- Main spring of a prosthetic foot: carries the wearer from ankle to toe and rolls him forward.
- Datum: shin axis at floor level, x forward, z up.
- Ankle block: upright rear face at x = -19, from z = 86.5 to 116.5. Two M8 bolts at z = 106.5, 9 mm either side of the middle.
- Heel spring: bolted flat underneath with two M6, 10 mm either side, at x = 57, z = 22.5. That face falls 13° toward the toe.
- Foot shell, with a 0.8 mm sock between it and the leaf: insole at z = 6.8, on top of the sock; solid from x = 160. A central key 22.2 mm wide, 23.8 mm with the sock over it, stands up from x = 126 to 142 and locates the foot.
- Load: 1,600 N upward at x = 133, for millions of steps. It should bend a few degrees.
- Damp inside the shell. Low cost matters more than the last gram.
- 5,000 a year.

The load sits 156 mm ahead of the upright part, so the instep carries 250 N·m. Carbon laminate would flex more, but it costs more. I take spring steel, cut by laser while annealed, bent, then hardened and tempered. It is painted all over, holes included, because rust pits would start cracks in the damp.

At 8 × 40 mm the section modulus is 427 mm³ and the stress 585 MPa, about the endurance of such a spring; a test must confirm it. The instep bend has a 48 mm inside radius, which spreads the flexing and suits 8 mm plate.

From there the leaf slopes down at 13°, widens to 50 mm by the heel spring's holes, keeps that width through the ball and rolls on a curve of 72 mm underneath, turned up 15° at the tip so that it never digs into the insole. A 24 mm slot splits the toe and takes the shell's key. The 8.5 mm ankle holes lie high on the upright part, where the block backs the leaf and it hardly bends.

The heel spring's two 6.6 mm holes decide where it reaches that width. The load's lever there is 76 mm, so the leaf carries 122 N·m. If it widened evenly as far as the ball, it would be 44 mm wide at the holes, and 31 mm net: 370 MPa, and about 680 MPa at the edges of the holes, where stress rises 1.85 times. That is more than at the instep. At 50 mm the net width is 37 mm and the stress 310 MPa. It rises 1.87 times at the edges, to about 580 MPa, level with the instep. The test must watch both places.

The model, in CadQuery:

```python
"""Forefoot leaf. The origin is the middle of its underside where the slope starts, at x = 16.4, z = 31.9 from the brief's datum.
x runs down the slope toward the toe, 13 degrees below level, and z is square to the slope."""

import math
import cadquery as cq

SIDES = (1, -1)
ANKLE_Z = 105  # centre of the ankle joint; the ankle block's top lies DOME_BASE above it
DOME_BASE = 11.5
SOCK_T = 0.8
SOLE_PAD = 6
INSOLE = SOLE_PAD + SOCK_T
ANKLE_TOP = ANKLE_Z + DOME_BASE
ANKLE_H = 30
ANKLE_BOLT_Y = 9
ANKLE_BOLT_DROP = 10
ANKLE_BOLT_HOLE = 8.5
LEAF_T, LEAF_W, LEAF_R, LEAF_SLOPE, ROCKER_R, TURN_UP = 8, 40, 48, 13, 64, 15  # the toe rolls on a curve that ends turned up
BALL_W, TOE_CORNER, TOE_SLIT, TOE_SLIT_START = 50, 8, 24, 55
HEEL_BOLTS, LEAF_HOLE = [(42, s * 10) for s in SIDES], 6.6  # along the forefoot's slope, and across


def slope_length(height, radius, angle):
    """The straight that brings a leaf down from a height, so that the curve after it rests on the insole."""
    return (height - INSOLE - radius * (1 - math.cos(math.radians(angle)))) / math.sin(math.radians(angle))


INSTEP_Z = ANKLE_TOP - ANKLE_H  # centre of the forefoot leaf's bend
SLOPE_START_Z = INSTEP_Z - (LEAF_R + LEAF_T) * math.cos(math.radians(LEAF_SLOPE))
SLOPE_L = slope_length(SLOPE_START_Z, ROCKER_R + LEAF_T, LEAF_SLOPE)
TOE_ANGLE = LEAF_SLOPE + TURN_UP
ANKLE_ANGLE = 90 - LEAF_SLOPE


def toe(angle, height):
    """A point (x, z) on the toe's bend, at a height above the leaf's underside."""
    a, r = math.radians(angle), ROCKER_R + LEAF_T - height
    return SLOPE_L + r * math.sin(a), ROCKER_R + LEAF_T - r * math.cos(a)


def instep(angle, height, along=0):
    """A point (x, z) on the instep's bend, or along the straight that leaves it."""
    a, r = math.radians(angle), LEAF_R + LEAF_T - height
    return -r * math.sin(a) - along * math.cos(a), LEAF_R + LEAF_T - r * math.cos(a) + along * math.sin(a)


side_view = (
    cq.Workplane("XZ")
    .moveTo(0, 0)
    .lineTo(SLOPE_L, 0)
    .threePointArc(toe(TOE_ANGLE / 2, 0), toe(TOE_ANGLE, 0))
    .lineTo(*toe(TOE_ANGLE, LEAF_T))
    .threePointArc(toe(TOE_ANGLE / 2, LEAF_T), (SLOPE_L, LEAF_T))
    .lineTo(0, LEAF_T)
    .threePointArc(instep(ANKLE_ANGLE / 2, LEAF_T), instep(ANKLE_ANGLE, LEAF_T))
    .lineTo(*instep(ANKLE_ANGLE, LEAF_T, ANKLE_H))
    .lineTo(*instep(ANKLE_ANGLE, 0, ANKLE_H))
    .lineTo(*instep(ANKLE_ANGLE, 0))
    .threePointArc(instep(ANKLE_ANGLE / 2, 0), (0, 0))
    .close()
    .extrude(BALL_W, both=True)
)

# As wide at the heel spring's holes as at the ball, because they weaken it
edge = [(-SLOPE_L, LEAF_W / 2), (0, LEAF_W / 2), (HEEL_BOLTS[0][0], BALL_W / 2), (2 * SLOPE_L, BALL_W / 2)]
plan = cq.Workplane().polyline(edge + [(x, -y) for x, y in reversed(edge)]).close().extrude(ANKLE_TOP, both=True)

leaf = side_view.intersect(plan)
leaf = leaf.faces(">X").edges("not |Y").fillet(TOE_CORNER)

# split toe
leaf = leaf.cut(
    cq.Workplane().center(TOE_SLIT_START + SLOPE_L, 0).slot2D(2 * SLOPE_L, TOE_SLIT).extrude(3 * LEAF_T)
)
leaf = leaf.cut(cq.Workplane().pushPoints(HEEL_BOLTS).circle(LEAF_HOLE / 2).extrude(LEAF_T))

# its holes lie near the free end, where it is hardly bent
x, z = instep(ANKLE_ANGLE, 0)
c, s = math.cos(math.radians(ANKLE_ANGLE)), math.sin(math.radians(ANKLE_ANGLE))
ankle_plane = cq.Plane(origin=(x, 0, z), xDir=(-c, 0, s), normal=(s, 0, c))
leaf = leaf.cut(
    cq.Workplane(ankle_plane)
    .pushPoints([(ANKLE_H - ANKLE_BOLT_DROP, side * ANKLE_BOLT_Y) for side in SIDES])
    .circle(ANKLE_BOLT_HOLE / 2)
    .extrude(LEAF_T)
)

result = leaf
```
